- Carries two folding blades on top of a drone motor, together with a 5 mm upper plate that lies above the blade roots.
- Datum: the rotor's axis, z = 0 on the motor's top face.
- Motor: centring spigot 20 diameter, 4 high; four M6 threads at x ±18, y ±18.
- Blade pivots at x ±55: shoulder screws with a 12 mm shoulder through the upper plate and blade root, then an M10 thread 10 long.
- Each root is round, 24 in radius, and with its washers and spring takes 15 of height. It swings 92° either way.
- At 2,400 rpm each 380 g blade pulls outward with about 8.6 kN, its mass centre taken at 0.36 m. Two such rotors, one above and one below the arm, then lift 1,470 N, about 370 N a blade. Peak torque is 70 N m.
- Rain. 800 a year.

The blades' pull of 8.6 kN and their lift are the main loads, and the upper plate shares both. Half of the pull, 4.3 kN, on the section beside a pivot thread, (34 - 10) × 10 mm, gives 18 MPa. The roots can't flap, so 370 N of lift, taken 0.5 m out from the pivot, tips each with up to 185 N m. The two plates, 22.5 mm apart from middle to middle, take that as a pair of forces of 8.2 kN. The lower plate then carries up to 12.5 kN, or 52 MPa on average and some four times that, 210 MPa, at the edge of the hole. 7075-T6 breaks at some 570 MPa and bears some 160 MPa in full reversal. About a steady 210 MPa it still bears 160 × (1 - 210 / 570), or 100 MPa either way. Lift makes some 140 of the 210 MPa, and would have to swing by 70% either way at each turn to use that up, so there is room left for fatigue and for wear in the threads.

The piece is a 10 mm plate, as thick as the M10 thread is long. Its outline runs from round ends of 17 mm radius to a middle 54 wide. On that middle stands a block, 61.6 × 54, which rises 15 mm above the plate. It sets the gap for the blade roots, so tightening the screws can't pinch them. Its ends clear the round roots by 0.2 mm.

A 20 mm bore centres the hub on the motor, and four 6.2 mm holes let long M6 screws clamp upper plate, block and motor in one stack. All of it is milled from solid.

The part in CadQuery (millimetres):

```python
"""Hub. The lower plate; the block in its middle spaces the upper plate and stops the folded blades."""

import math

import cadquery as cq

SHAFT_PILOT_D = 20
PIVOT_X = 55
HUB_W = 54
HUB_LOWER_T = 10
HUB_SCREW = 18
HUB_END_R = 17
BLADE_ROOT_R = 24
HUB_GAP = 15
BOTH = (1, -1)
CORNER_R = 3

HUB_SCREWS = [(a * HUB_SCREW, b * HUB_SCREW) for a in BOTH for b in BOTH]
HUB_BLOCK = PIVOT_X - BLADE_ROOT_R - 0.2
PIVOTS = [(s * PIVOT_X, 0) for s in BOTH]


def hub_plan():
    # The flanks run tangent to the block's corners and the round ends.
    cx, cy = HUB_BLOCK - CORNER_R, HUB_W / 2 - CORNER_R
    dx, dy = PIVOT_X - cx, -cy
    a = math.atan2(dy, dx) + math.acos((CORNER_R - HUB_END_R) / math.hypot(dx, dy))
    bx, by = cx + CORNER_R * math.cos(a), cy + CORNER_R * math.sin(a)
    ex, ey = PIVOT_X + HUB_END_R * math.cos(a), HUB_END_R * math.sin(a)
    return (
        cq.Workplane("XY")
        .moveTo(0, HUB_W / 2)
        .lineTo(cx, HUB_W / 2)
        .tangentArcPoint((bx, by), relative=False)
        .lineTo(ex, ey)
        .threePointArc((PIVOT_X + HUB_END_R, 0), (ex, -ey))
        .lineTo(bx, -by)
        .tangentArcPoint((cx, -HUB_W / 2), relative=False)
        .lineTo(0, -HUB_W / 2)
        .mirrorY()
    )


block = (
    cq.Workplane("XY")
    .box(2 * HUB_BLOCK, HUB_W, HUB_LOWER_T + HUB_GAP, centered=(True, True, False))
    .edges("|Z")
    .fillet(CORNER_R)
)

result = (
    hub_plan()
    .extrude(HUB_LOWER_T)
    .union(block)
    .faces("<Z")
    .workplane(origin=(0, 0, 0))
    .hole(SHAFT_PILOT_D)
    .pushPoints(HUB_SCREWS)
    .hole(6.2)
    .pushPoints(PIVOTS)
    .hole(10)
)
```
